- Closes the back of a three-pole breaker's housing and keeps three current transformers in their pockets.
- In mm: x from the middle pole, z from the floor. The housing's rear face is flat over a width of 276, from z 63 to 340.
- Transformers: 82 × 52, centred at x −95, 0 and 95, z 114. They fill their pockets flush with that face.
- Six live copper bars, 60.325 × 19.05, pass through at the same x, at z 114 and 226.
- Four M6 housing screws at x ±54, z 72 and 262. They clamp the housing together from behind, through whatever closes it, on washers 12 across. Their holes in the housing are 7.6 across.
- Steel tabs lie on the same face outward of x ±123, at z 63 to 81 and 253 to 271.
- Besides these screws, nothing presses on it but the transformers, when the breaker is jolted.
- 690 V between poles, 8 kV impulse, warm copper close by.
- 2000 a year.

One flat sheet can hold all three transformers, because they end flush with the housing. It comes within 1 mm of live bars, so it must insulate, stand heat and resist tracking: GPO-3, a glass-polyester laminate, does. With so little load from the transformers 2 mm is enough. Between each screw's washer and the housing, round its 7.6 mm hole, 68 mm² of sheet is squeezed: even the 10 kN of a fully tightened 8.8 screw makes about 150 MPa, and GPO-3 stands about 200 MPa flatwise. Routing it from sheet needs no mould at 2000 a year.

- **Bar openings:** 1 mm larger than the bar all round. Round the lower three, the sheet still covers the transformers by 9.8 mm at the sides and 15.5 mm above and below.
- **Corners of the openings:** a radius of 1.6 mm suits a 3.2 mm cutter and stays clear of the bar's edges.
- **Height:** z 63 to 273, so that the housing screws at both levels hold the sheet and it needs no screws of its own.
- **Outline:** 274 mm wide in the middle, but 240 mm at top and bottom. That leaves 3 mm to the steel tabs, and the sheet lies flat.

The model, in build123d:

```python
"""Back cover, drawn lying flat: x from the middle pole, y up from the floor (the brief's z), thickness along z."""

import math
from build123d import *

SIDES = (-1, 1)
POLE_PITCH = 95
POLES = (-POLE_PITCH, 0, POLE_PITCH)
ROWS = LOW_ROW, HIGH_ROW = 114, 226
WAYS = [(x, z) for z in ROWS for x in POLES]
BAR_W, BAR_T = 60.325, 19.05
CASE_LOW = 62
TIE_X, TIE_Z = (54, 132), (72, 262)
TIES = [(s * x, z) for s in SIDES for x in TIE_X for z in TIE_Z]
BACK_COVER = 2


def outline(*corners):
    """A polygon; a third number rounds that corner."""
    with BuildSketch() as flat:
        Polygon(*[c[:2] for c in corners], align=None)
        for radius in sorted({c[2] for c in corners if c[2:] and c[2]}):
            fillet([v for v in flat.vertices() if any(c[2:] == (radius,) and math.dist(c[:2], (v.X, v.Y)) < 1e-5 for c in corners)], radius)
    return flat.sketch


def both_sides(*corners):
    """An outline from its right half."""
    return outline(*corners, *[(-c[0], *c[1:]) for c in reversed(corners)])


def rects(wide, high, *centres, radius=0):
    with BuildSketch() as flat:
        with Locations(*centres or [(0, 0)]):
            RectangleRounded(wide, high, radius) if radius else Rectangle(wide, high)
    return flat.sketch


def discs(across, *centres):
    with BuildSketch() as flat:
        with Locations(*centres or [(0, 0)]):
            Circle(across / 2)
    return flat.sketch


def pad(axis, start, end, *sketches, draft=0, mode=Mode.ADD):
    """Extrudes sketches along an axis. They are drawn in (y, z) for X, (x, z) for Y and (x, y) for Z, and draft narrows them toward the end."""
    plane = {"X": Plane.YZ.offset(start), "Y": Plane.XZ.offset(-start), "Z": Plane.XY.offset(start)}[axis]
    way = Vector(*[(end - start) * (a == axis) for a in "XYZ"])
    faces = [plane * face for sketch in sketches for face in sketch.faces()]
    extrude([f if f.normal_at().dot(way) > 0 else -f for f in faces], amount=way.length, taper=draft, mode=mode)


def cut(axis, start, end, *sketches, draft=0):
    pad(axis, start, end, *sketches, draft=draft, mode=Mode.SUBTRACT)


def plate(thick, shapes, *holes):
    """A flat piece on z = 0."""
    with BuildPart() as piece:
        pad("Z", 0, thick, *shapes)
        if holes:
            cut("Z", 0, thick, *holes)
    return piece.part


edge = both_sides((120, CASE_LOW + 1, 2), (120, 84, 2), (137, 84, 2), (137, 250, 2), (120, 250, 2), (120, 273, 2))

result = plate(BACK_COVER, [edge], rects(BAR_W + 2, BAR_T + 2, *WAYS, radius=1.6), discs(6.6, *[t for t in TIES if abs(t[0]) == TIE_X[0]]))
```
